Two of these lie across a cart's frame and hold up its load deck. Distances run from the cart's centreline, along the beam.

- The frame supports the beam from below out to ±92 mm and has M8 threads at ±62.
- Deck posts, 30 mm across, stand on the beam at ±205, each drawn down by an M8 screw that reaches 11 mm below the post.
- Also on top: a battery strap with an M6 screw at 0, and supports for a plastic cover with M5 studs, 8 mm long, at ±140.
- Worst load: 1.35 kN down on one post, with 300 kg on the deck toward that corner.
- With the deck off, eye bolts at the posts' places lift the whole cart, 130 kg.
- Height free above the frame: 40 mm.
- 600 a year.

All the fixings sit in one row on a flat top, so the beam is plain bar: S235, 40 × 20 mm, sawn to 450 mm, drilled and tapped in a jig, and zinc plated.

The posts stand 205 − 92 = 113 mm beyond the frame's edge. There 1,350 N × 113 mm over 40 × 20² / 6 = 2,667 mm³ gives 57 MPa, or 74 at most at the 9 mm holes just inside, a third of the yield. The end sags less than 0.5 mm. A knock that doubles the load is still harmless.

The 40 mm width seats the 30 mm posts whole, with 5 mm to spare at each side and at the end. Every thread goes right through: M8 at ±205, which takes the deck screws or the eye bolts, M5 at ±140 and M6 in the middle. Two 9 mm holes at ±62 take the screws into the frame.

CAD program (build123d, mm):

```python
"""Cross beam."""

from build123d import *

CLEAR = {3: 3.4, 4: 4.5, 5: 5.5, 6: 6.6, 8: 9}


def both(x, y):
    return [(x, y), (-x, y)]


CROSS_BAR = (450, 40, 20)
CROSS_SCREW_X = 62
DECK_POST_X = 205
COVER_SCREW_X = 140
CROSS_TAPS = {8: both(DECK_POST_X, 0), 6: [(0, 0)], 5: both(COVER_SCREW_X, 0)}
CROSS_HOLES = {CLEAR[8]: both(CROSS_SCREW_X, 0)}

with BuildPart() as beam:
    with BuildSketch():
        Rectangle(*CROSS_BAR[:2])
        for d, places in (*CROSS_TAPS.items(), *CROSS_HOLES.items()):
            with Locations(*places):
                Circle(d / 2, mode=Mode.SUBTRACT)
    extrude(amount=CROSS_BAR[2])

result = beam.part
```
